Each propeller of a large drone has a light guard on its outward side. This part joins the guard to the motor mount. The motor's axis is the datum, with 0 degrees pointing outward.
- It fits between two level plates 40 mm apart. Both have 3.4 mm holes at radius 60 mm, 20 degrees to either side.
- Three upright guard spars of 1.52 mm sheet lie on the rays at 0 and ±40 degrees. They begin at radius 66 mm. Each has 3.4 mm holes at radius 76 mm, 12 mm above and below mid-height, and a 10 mm hole between them.
- The arm's tube ends at radius 49 mm.
- The guard weighs about 0.12 kg and must shrug off light touches. In a hard knock this part should give way before the arm does.
- A screwdriver must reach the two outer spars' screws from outside.
- 120 a year, without a mould.

The bracket is the fuse between guard and arm, so it should be a weak, cheap part. Printed PA12 suits that, and three fins at different angles need no mould.

A curved wall 5 mm thick, from radius 57 to 62 mm, links everything and clears the tube's end. Two 9 mm bosses in it take the plates' M3 bolts over the full 40 mm height.

Each spar lies flat against a fin that reaches out to radius 84 mm. The fins are only 4.5 mm thick. Round each screw a 7 mm boss stands 8 mm deep, so a 9.5 mm tapping screw keeps its full thread after passing the sheet. The 10 mm hole between the screws goes on through the fin.

The outer two fins lie on the inner side of their spars. Their screws therefore go in from outside, where a screwdriver reaches.

CAD program (build123d, mm):

```python
"""Guard bracket. A fan of three fins between the mount's plates; it breaks before the arm does."""

import math
from build123d import *

def sin(degrees):
    return math.sin(math.radians(degrees))


def cos(degrees):
    return math.cos(math.radians(degrees))


def polar(radius, degrees, across=0):
    """The point at that radius and angle, shifted anticlockwise across the ray."""
    return (radius * cos(degrees) - across * sin(degrees), radius * sin(degrees) + across * cos(degrees))


SIDES = (-1, 1)
M3_CLEAR = 3.4
TAPPING_PILOT = 2.3
GAP = 40  # between each pair of plates
GUARD_SPREAD = 40
TRUSS_T = 1.52  # 0.06 inch sheet
TRUSS_SCREW_R, TRUSS_SCREW_Z, TRUSS_EYE_D = 76, 12, 10
BRACKET_R, BRACKET_WALL, FIN_T, FIN_END, BRACKET_BOSS_D = 57, 5, 4.5, 84, 9
FIN_BOSS_D, FIN_BOSS_H = 7, 8  # round each truss screw
BRACKET_BOLTS = [polar(60, side * GUARD_SPREAD / 2) for side in SIDES]


def holes(points, d, plane=Plane.XY, length=400):
    """Through holes, square to the plane."""
    with Locations(plane), Locations(*points):
        Cylinder(d / 2, length, mode=Mode.SUBTRACT)


def rounds(points, d):
    """Round holes in a sketch."""
    with Locations(*points):
        Circle(d / 2, mode=Mode.SUBTRACT)


FINS = ((0, 1), (-GUARD_SPREAD, 1), (GUARD_SPREAD, -1))  # each truss's angle, and the side that its fin lies on
TRUSS_SCREWS = [(TRUSS_SCREW_R, side * TRUSS_SCREW_Z) for side in SIDES]

with BuildPart() as part:
    with BuildSketch():
        with BuildLine() as wall:
            CenterArc((0, 0), BRACKET_R + BRACKET_WALL / 2, 3 - GUARD_SPREAD, 2 * GUARD_SPREAD - 6)
        SlotArc(wall.edges()[0], BRACKET_WALL)
        with Locations(*BRACKET_BOLTS):
            Circle(BRACKET_BOSS_D / 2)
        for angle, side in FINS:
            with Locations(polar((BRACKET_R - 1 + FIN_END) / 2, angle, side * (TRUSS_T + FIN_T) / 2)):
                RectangleRounded(FIN_END - BRACKET_R + 1, FIN_T, 1, rotation=angle)
        rounds(BRACKET_BOLTS, M3_CLEAR)
    extrude(amount=GAP / 2, both=True)
    for angle, side in FINS:
        face = Plane.XZ.rotated((0, 0, angle))
        with BuildSketch(face.offset(-side * TRUSS_T / 2)):
            with Locations(*TRUSS_SCREWS):
                Circle(FIN_BOSS_D / 2)
        extrude(amount=-side * FIN_BOSS_H)
        holes(TRUSS_SCREWS, TAPPING_PILOT, face, 2 * FIN_BOSS_H + 4)
        holes([(TRUSS_SCREW_R, 0)], TRUSS_EYE_D, face, 2 * FIN_T + 4)

result = part.part
```
